Fixed side of a 60:1 harmonic reducer; it carries the output bearing and meshes with a flexible cup. Heights run from the output bearing's mounting face toward the motor.

- Bearing, below 0: 55 mm ring with a recess 42 mm across and 3.3 mm deep; eight M3 screws on 49 mm reach 6 mm past the face. Seal: 40 x 1 mm O-ring.
- Arm: 56 H7 bore, face at 10.5 mm, six M4 screws passing through to it on 65 mm.
- Motor adapter: face at 17.5 mm, 38 H7 bore, six M4 screws on 65 mm midway between the arm's, 48 x 2 mm O-ring.
- Flexible cup: 120 teeth, module 0.3, 35.43 mm over tips, 0.42 mm high, from 13.5 to 19.5 mm. Halfway along, teeth are 0.29 mm thick at the tip, 0.61 mm at the root; each flank tapers 0.25°, thinning the teeth toward the cup's mouth at 19.5 mm, as the cup flares when lifted. Two opposite lobes lift 0.29 mm, also halfway along. The round cup must slide in; no backlash when lifted.
- Loads: 54 Nm torque, 41 Nm tilting.
- Greased inside; 3,000 a year.

A ratio of 60:1 with 120 cup teeth needs 122 here. I cut them straight into the body: the 38 mm pilot leaves only 0.87 mm outside their roots, so a separate ring has no room for a joint.

Ductile iron suits both jobs, as a body and as a gear. The piece is turned from bar, drilled and tapped, and its teeth are broached. The 38 mm cavity behind them is wider than their roots, so the broach runs clear.

The ring's tips clear the round cup by 0.02 mm. Each gap is the lifted cup tooth, halfway along, plus 0.002 mm a flank, eased by 0.06 mm at the tips so that entering teeth pass. The teeth's ends still press, so this play gives no backlash.

A 42 mm spigot centres the bearing and carries its O-ring. The flange is 7 mm thick and 73 mm across, with six plain and six tapped holes alternating. At 54 Nm the arm's screws need 54,000 / (32.5 × 6 × 0.15) = 1.8 kN each. A groove 1.5 mm deep squeezes the adapter's O-ring by a quarter.

The part in CadQuery (millimetres):

```python
"""Housing. Flanged housing with the circular spline cut in its mouth."""

from math import acos, cos, degrees, pi, radians, sin, tan
import cadquery as cq

EDGE = 0.3  # chamfer on edges, bores and spigots
FINE_EDGE = 0.15  # chamfer on threads, seams and the face groove
RIM_EDGE = 0.5  # chamfer on the outer rims
CORNER = 0.5  # radius in turned inside corners
DRILL_POINT = 118
PITCH = {2.5: 0.45, 3: 0.5, 4: 0.7}  # ISO coarse threads
CLEARANCE = {2.5: 2.9, 3: 3.4, 4: 4.5}  # ISO 273 medium holes
O_GLAND = 0.8
O_GROOVE_W = 1.3
MODULE = 0.3
CUP_TEETH = 120
RING_TEETH = CUP_TEETH + 2
PRESSURE_ANGLE, HOB_DEDENDUM = 25, 1.25
WAVE = 0.29  # how far the cup's rim is lifted on the long axis, and falls on the short one, halfway along its teeth
TOOTH_W, TOOTH_H, RIM_T = 6, 0.42, 0.34  # the cup's teeth and the rim under them
THINNING = 0.12
FLANK_PLAY = 0.002  # on each flank at mid-band; the teeth's ends still press, so there is no backlash; cup, housing and the oval cam that lifts the cup are gauged and matched to it
TIP_RELIEF, TIP_RELIEF_H = 0.06, 0.08  # on each flank of the ring, so the tips pass clear up to the momentary torque
TIP_CLEAR, ROOT_CLEAR = 0.02, 0.12  # the round cup slides into the ring at any angle; the ring's roots clear the lifted tips
BARREL_D, BARREL_L, BARREL_LEAD = 56, 10.5, 0.8  # h7 pilot for the robot's link
FLANGE_D, FLANGE_T = 73, 7
PILOT_D, PILOT_H, PILOT_FILLET = 38, 2, 0.3  # h7 pilot for the motor adapter
PILOT_PLAY = 0.015  # both pilots are turned to the middle of h7
FLANGE_PCD, FLANGE_HOLES, FLANGE_M, FLANGE_SINK = 65, 6, 4, 0.4  # six plain and six tapped, all countersunk at both ends
FACE_GROOVE_D, FACE_GROOVE_W, FACE_GROOVE_DEPTH = 47, 2.7, 1.5  # for the adapter's O-ring 48 x 2
SPIGOT_D, SPIGOT_L, SPIGOT_PLAY = 42, 3, 0.02
CAVITY_D = 38
O_GROOVE_D, O_GROOVE_AT = SPIGOT_D - 2 * O_GLAND, 0.9
FLANGE_FRONT = BARREL_L + FLANGE_T
HOUSING_L = FLANGE_FRONT + PILOT_H
RACE_PCD, RACE_M = 49, 3
LONG_SCREWS = 8
HOUSING_THREAD_L = 7
LONG_ANGLES = [360 / LONG_SCREWS * (k + 0.5) for k in range(LONG_SCREWS)]
WAVE_D = 33.896
WAVE_SLIP = 0.01
CUP_BORE = WAVE_D + WAVE_SLIP
CUP_ROOT_R = CUP_BORE / 2 + RIM_T
CUP_TIP_R = CUP_ROOT_R + TOOTH_H
RING_TIP_R, RING_ROOT_R = CUP_TIP_R + TIP_CLEAR, CUP_TIP_R + WAVE + ROOT_CLEAR
SHIFT = CUP_ROOT_R / MODULE + HOB_DEDENDUM - CUP_TEETH / 2


def polar(radius, angle):
    return radius * cos(radians(angle)), radius * sin(radians(angle))


def tap_drill(m):
    return m - PITCH[m]


def drill_depth(m, thread_l):
    """A blind hole's full diameter goes two pitches past its thread."""
    return thread_l + 2 * PITCH[m]


def half_tooth(r, thinning):
    """Half the thickness of the cup's involute tooth, along the circle of radius r."""
    pitch_r, pressure = MODULE * CUP_TEETH / 2, radians(PRESSURE_ANGLE)
    thickness = MODULE * (pi / 2 + 2 * SHIFT * tan(pressure)) - thinning
    roll = acos(pitch_r * cos(pressure) / r)
    return r * (thickness / (2 * pitch_r) + tan(pressure) - pressure - tan(roll) + roll)


def ring_flanks():
    """Five points on each flank of the circular spline, in order round it, with a gap on +X: the cup's lifted tooth at mid-band, eased off toward the ring's tips."""
    knee = RING_TIP_R + TIP_RELIEF_H

    def half_gap(r):
        return half_tooth(r - WAVE, THINNING) + FLANK_PLAY + TIP_RELIEF * (max(knee - r, 0) / TIP_RELIEF_H) ** 2

    radii = RING_TIP_R, (RING_TIP_R + knee) / 2, knee, (knee + RING_ROOT_R) / 2, RING_ROOT_R
    return [[polar(r, 360 * k / RING_TEETH - way * degrees(half_gap(r) / r)) for r in radii[::way]] for k in range(RING_TEETH) for way in (1, -1)]


def ring_gap():
    """One gap of the circular spline, on +X and open past the tips; each flank is two arcs."""
    rising, falling = ring_flanks()[:2]
    return (
        cq.Workplane("XY")
        .moveTo(*rising[0])
        .threePointArc(rising[1], rising[2])
        .threePointArc(rising[3], rising[4])
        .lineTo(*falling[0])
        .threePointArc(falling[1], falling[2])
        .threePointArc(falling[3], falling[4])
        .lineTo(RING_TIP_R - TOOTH_H, 0)
        .close()
    )


def drilled(d, depth, m=0, thread_l=0):
    """The room of a drilled hole below z = 0 with a chamfered mouth, tapped M m over thread_l."""
    r, mouth_r = d / 2, max(d, m) / 2
    thread_end = [(r, -thread_l), (mouth_r, -thread_l)] if m else []
    tip = depth + r / tan(radians(DRILL_POINT / 2))
    return (
        cq.Workplane("XZ")
        .polyline([(0, 0), (0, -tip), (r, -depth), *thread_end, (mouth_r, -FINE_EDGE), (mouth_r + FINE_EDGE, 0)])
        .close()
        .revolve(360, (0, 0, 0), (0, 1, 0))
    )


def blind_thread(m, length):
    return drilled(tap_drill(m), drill_depth(m, length), m, length)


barrel, flange, pilot, cavity = (BARREL_D - PILOT_PLAY) / 2, FLANGE_D / 2, (PILOT_D - PILOT_PLAY) / 2, CAVITY_D / 2
spigot, o_root = (SPIGOT_D - SPIGOT_PLAY) / 2, O_GROOVE_D / 2
groove_in, groove_out, groove_floor = FACE_GROOVE_D / 2, FACE_GROOVE_D / 2 + FACE_GROOVE_W, FLANGE_FRONT - FACE_GROOVE_DEPTH
teeth_at, o_far = HOUSING_L - TOOTH_W, -O_GROOVE_AT - O_GROOVE_W
thread, gap = blind_thread(RACE_M, HOUSING_THREAD_L), ring_gap().extrude(TOOTH_W)

housing = (
    cq.Workplane("XZ")
    .polyline([
        (cavity, -SPIGOT_L + EDGE), (cavity + EDGE, -SPIGOT_L), (spigot - EDGE, -SPIGOT_L), (spigot, -SPIGOT_L + EDGE),
        (spigot, o_far), (o_root, o_far), (o_root, -O_GROOVE_AT), (spigot, -O_GROOVE_AT),
        (spigot, 0), (barrel - BARREL_LEAD, 0), (barrel, BARREL_LEAD), (barrel, BARREL_L),
        (flange - RIM_EDGE, BARREL_L), (flange, BARREL_L + RIM_EDGE), (flange, FLANGE_FRONT - RIM_EDGE), (flange - RIM_EDGE, FLANGE_FRONT),
        (groove_out + FINE_EDGE, FLANGE_FRONT), (groove_out, FLANGE_FRONT - FINE_EDGE), (groove_out, groove_floor),
        (groove_in, groove_floor), (groove_in, FLANGE_FRONT - FINE_EDGE), (groove_in - FINE_EDGE, FLANGE_FRONT),
        (pilot + PILOT_FILLET, FLANGE_FRONT),
    ])
    .tangentArcPoint((-PILOT_FILLET, PILOT_FILLET))
    .lineTo(pilot, HOUSING_L - EDGE)
    .lineTo(pilot - EDGE, HOUSING_L)
    .lineTo(RING_TIP_R, HOUSING_L)
    .lineTo(RING_TIP_R, teeth_at + EDGE)
    .lineTo(RING_TIP_R + EDGE, teeth_at)
    .lineTo(cavity - CORNER, teeth_at)
    .tangentArcPoint((CORNER, -CORNER))
    .close()
    .revolve(360, (0, 0, 0), (0, 1, 0))
)

flange_front = cq.Workplane("XY", origin=(0, 0, FLANGE_FRONT))
flange_back = cq.Workplane(cq.Plane((0, 0, BARREL_L), (1, 0, 0), (0, 0, -1)))
for face in (flange_front, flange_back):
    housing = (
        housing.copyWorkplane(face)
        .polarArray(FLANGE_PCD / 2, 0, 360, FLANGE_HOLES)
        .cskHole(FLANGE_M, FLANGE_M + 2 * FLANGE_SINK, 90, FLANGE_T)
        .copyWorkplane(face)
        .polarArray(FLANGE_PCD / 2, 180 / FLANGE_HOLES, 360, FLANGE_HOLES)
        .cskHole(CLEARANCE[FLANGE_M], CLEARANCE[FLANGE_M] + 2 * FLANGE_SINK, 90, FLANGE_T)
    )

threads = (
    cq.Workplane(cq.Plane((0, 0, 0), (1, 0, 0), (0, 0, -1)))
    .polarArray(RACE_PCD / 2, LONG_ANGLES[0], 360, LONG_SCREWS)
    .eachpoint(lambda loc: thread.val().moved(loc), True)
)
gaps = (
    cq.Workplane("XY", origin=(0, 0, teeth_at))
    .polarArray(0, 0, 360, RING_TEETH)
    .eachpoint(lambda loc: gap.val().moved(loc), True)
)

result = housing.cut(threads).cut(gaps)
```
